The axle nut in the middle of a robot's wheel needs a cover against dirt, which a mechanic can pull off and push back by hand.

Measured from the wheel's outer face, on its axis:

- The wheel has a 46 mm mouth with a small lead-in. It is 5.5 mm deep and opens behind into a 50 mm bore.
- The hub's shoulder lies 9.5 mm behind the face. A 36 mm nose stands on it.
- The nut, 28 mm over its corners, reaches 18 mm out. A 10 mm bolt head in its middle reaches 25.5 mm.
- The face is flat out to 72 mm across.
- The robot's fender ends 55 mm outside the face.
- No load but shaking, mud and the washing hose.
- 240 a year, with no money for a mould.

Without a mould, a snap-on cap is best printed. PA12 powder gives fingers that bend without breaking, and dyed black it needs no paint.

The cap is a 62 mm dome, 32 high with 2.5 mm walls, which leaves 4 mm over the bolt head. A 22 mm radius rounds its edge. The back is open to 42.8 mm, so loose powder falls out and the hub's nose passes.

A 45.6 mm neck goes into the 46 mm mouth. Only four fingers of it stay, each 6 mm wide and 1.4 mm thick. Their barbs measure 47 mm, so each must bend 0.5 mm to pass the lip. Each finger is an arc, whose edges lie 0.85 mm from its neutral line. Over 6.8 mm the bend therefore strains the nylon by 3 x 0.85 x 0.5 / 6.8² = 3%. The barbs' backs slope at 30 degrees to the axis, from 45.6 mm across at 5.6 mm behind the face to 47 at 6.8. They meet the lip's edge with 0.4 mm of play, which allows for the print's tolerance. The fingers end 8.9 mm behind the face, 0.6 short of the hub's shoulder.

The cap goes on and off by hand. With nylon of 1700 MPa, each finger presses with 3 x 1700 x 1.4 x 0.5 / 6.8³ = 11 N. On the barbs' 28 degree fronts and 30 degree backs, at a friction of 0.3, the cap goes on at about 45 N and comes off at about 50 N. Square backs would lock behind the lip. Eight fingers 12.4 mm wide, with square barbs 5.9 mm behind the face, would each press with 3 x 1700 x 4 x 0.5 / 5.9³ = 50 N, and all eight would take about 300 N to push on, even with 20 degree fronts. Their strain would be 3 x 1.2 x 0.5 / 5.9² = 5%, which is much for a clip that is used again and again.

The part in CadQuery (millimetres):

```python
"""Hub cap."""

import cadquery as cq

SPOKE_FACE = 27.5
HUB_CAP_D, HUB_CAP_HEIGHT, HUB_CAP_ROUND, HUB_CAP_WALL = 62, 32, 22, 2.5


def half_section(*corners):
    """The sketch of a round piece, from (diameter, z) corners."""
    return cq.Workplane("XZ").polyline([(d / 2, z) for d, z in corners]).close()


CAP_LIP = (46, 22)

grip, neck = SPOKE_FACE + 0.4 - CAP_LIP[1], CAP_LIP[0] - 0.4
round_x, round_z = HUB_CAP_D / 2 - HUB_CAP_ROUND, HUB_CAP_HEIGHT - HUB_CAP_ROUND

cap = (
    cq.Workplane("XZ")
    .moveTo(neck / 2 - 1.4, 0)
    .lineTo(HUB_CAP_D / 2, 0)
    .lineTo(HUB_CAP_D / 2, round_z)
    .tangentArcPoint((round_x, HUB_CAP_HEIGHT), relative=False)
    .lineTo(0, HUB_CAP_HEIGHT)
    .lineTo(0, HUB_CAP_HEIGHT - HUB_CAP_WALL)
    .lineTo(round_x, HUB_CAP_HEIGHT - HUB_CAP_WALL)
    .tangentArcPoint((HUB_CAP_D / 2 - HUB_CAP_WALL, round_z), relative=False)
    .lineTo(HUB_CAP_D / 2 - HUB_CAP_WALL, HUB_CAP_WALL)
    .lineTo(neck / 2 - 1.4, HUB_CAP_WALL)
    .close()
    .revolve(360, (0, 0), (0, 1))
)

# The barbs' backs slope at 30 degrees to the axis, so that the cap can be pulled off by hand
barbs = half_section(
    (neck, 0),
    (neck, 0.3 - grip),
    (neck + 1.4, -grip - 0.9),
    (neck - 0.8, -grip - 3),
    (neck - 2.8, -grip - 3),
    (neck - 2.8, 0),
).revolve(360, (0, 0), (0, 1))

# leaves four fingers, 6 wide
gaps = cq.Workplane("XY").rarray(neck, neck, 2, 2).rect(neck - 6, neck - 6).extrude(-(grip + 3))

result = cap.union(barbs).cut(gaps)
```
